Carries the glass code disc of an optical encoder on a motor's rotor. Zero is the hub's shoulder.

- Hub: a tube 21 mm outside rises from the shoulder; three M2 threads, 4 deep, on a 28.5 circle.
- Disc: soda-lime glass, 56 outside, 35 inside, 0.7 thick. Its underside must lie at 1.0. It is glued after being shifted until its track runs true within 0.003.
- Fixed circuit board round it: 37 bore, from 3.2 to 4.4.
- Fixed cover above: underside at 6.7, with a 22.5 hole round the tube. Dust that passes the hole should be kept off the disc.
- A bearing nut turns along below, 0.3 under zero.
- After service the ring must go back at the same angle.
- 300 rpm, up to about 72 °C; 1,500 a year.

Glass glued to a metal that grows much faster can creep off centre as it warms, so the ring is stainless 430, whose growth is close to that of soda-lime glass. It is turned from bar, with bore, pilot and disc seat cut in one chucking.

The disc rests dry on a narrow land, 39 mm across, at exactly 1.0. Outside the land the flange lies 0.1 lower, out to 46, and that step holds an elastic bond of known thickness. The height therefore doesn't depend on the glue.

The pilot is 34.7 in the disc's 35 hole, which leaves 0.15 each way for truing. The bore is 21.04, a close fit on the tube.

The ring rises to 6.2, so its top runs 0.5 under the cover and makes a labyrinth round the hole. The M2 heads sink into counterbores. The screws stand at 90, 200 and 340°, so the ring fits one way only. They alone wouldn't bring it back at the same angle: an M2 screw has 0.2 each way in its 2.4 hole, so the ring could sit 0.8° to either side, up to 1.6° from where it was. The play on the tube could also shift the track by up to 0.04, against the 0.003 it was trued to.

So a pin in the hub sets the angle. It stands in a radial slot, 2.05 wide, at 270° on the screws' circle. At first assembly and after service alike, the ring is held clockwise against the pin while the screws are tightened, which takes the slot's play out. After service it is also nudged within its play on the tube, before the circuit board goes on, until the track runs true within 0.003 again with the screws tight. Its centre then lies at most 0.006 from where it was, which at the pin's radius of 14.25 turns the ring by 0.024° at most. The reading head doesn't hold to that. It sits on the circuit board, which must come off before the ring can, and whose screws have 0.1 each way in their holes. At the track's radius of 25 that can shift the reading by up to 0.46° from where it was. What is left of the run-out can lie another way, too. So whenever the ring has been off, the zero, the poles' angle and the run-out stored in the encoder must still be measured and written anew before the motor runs in service.

The pin is asked of the hub's designer: a 2 x 6 dowel pin, pressed 4 deep into the shoulder so that it stands 2 proud, at 270° on the 28.5 circle.

The model, in build123d:

```python
"""Disc ring. Carries the disc on its flange, and runs close under the cover behind the gap round the tube."""

from math import cos, radians, sin
from build123d import *

HEIGHT = 64
RECESS_DEPTH = 2
RECESS_Z = HEIGHT - RECESS_DEPTH
LEAD_IN = 0.5
EDGE = 0.3
BEARING_W = 10
BEARING_Z = 41
BEARING_TOP = BEARING_Z + BEARING_W
NUT_T = 4
PILOT_PLAY = 0.04
TUBE_OD = 21
LABYRINTH_GAP = 0.5  # between the cover and the ring's top
HUB_SHOULDER_Z = BEARING_TOP + NUT_T + 0.3
DISC_ID = 35
RING_FLANGE_D, RING_FLANGE_T, RING_T = 46, 1, RECESS_Z - LABYRINTH_GAP - HUB_SHOULDER_Z
RING_LAND_D, BOND_T = 39, 0.1  # the disc rests on a dry land, round which lies the elastic bond
RING_PILOT_D = DISC_ID - 0.3  # room to centre the disc on its track before the glue sets
RING_PCD, RING_ANGLES = 28.5, (90, 200, 340)  # uneven, so that the ring fits one way only
RING_BORE_D, RING_GRIP = 4.2, 3.2  # counterbores
RING_PIN_D, RING_PIN_ANGLE = 2, 270  # dowel pin in the hub's shoulder, on the screws' circle
RING_SLOT_W, RING_SLOT_L = RING_PIN_D + 0.05, 3  # radial: one flank rests on the pin and sets the angle
METRIC = {2: (0.4, 1.6, 2.4), 3: (0.5, 2.5, 3.4), 4: (0.7, 3.3, 4.5)}


def polar(r, angle):
    return r * cos(radians(angle)), r * sin(radians(angle))


def on_circle(d, angles):
    return [polar(d / 2, a) for a in angles]


def section(points):
    """A half section (r, z) to revolve about z."""
    with BuildSketch(Plane.XZ) as sketch:
        Polygon(*points, align=None)
    return sketch.sketch


def places(points, z, down=False):
    return [Location((x, y, z), (180 * down, 0, 0)) for x, y in points]


RING_SCREWS = on_circle(RING_PCD, RING_ANGLES)
RING_OUTSIDE = [
    (RING_FLANGE_D / 2, RING_FLANGE_T - BOND_T), (RING_LAND_D / 2, RING_FLANGE_T - BOND_T), (RING_LAND_D / 2, RING_FLANGE_T),
    (RING_PILOT_D / 2, RING_FLANGE_T), (RING_PILOT_D / 2, RING_T - EDGE), (RING_PILOT_D / 2 - EDGE, RING_T),
]

bore = (TUBE_OD + PILOT_PLAY) / 2
with BuildPart() as holder:
    revolve(section([(bore + LEAD_IN, 0), (RING_FLANGE_D / 2, 0), *RING_OUTSIDE, (bore, RING_T), (bore, LEAD_IN)]), Axis.Z)
    with Locations(*places(RING_SCREWS, RING_T)):
        CounterBoreHole(METRIC[2][2] / 2, RING_BORE_D / 2, RING_T - RING_GRIP)
    # Slot for the hub's pin
    with BuildSketch():
        with Locations(polar(RING_PCD / 2, RING_PIN_ANGLE)):
            SlotOverall(RING_SLOT_L, RING_SLOT_W, rotation=RING_PIN_ANGLE)
    extrude(amount=RING_T, mode=Mode.SUBTRACT)

result = holder.part
```
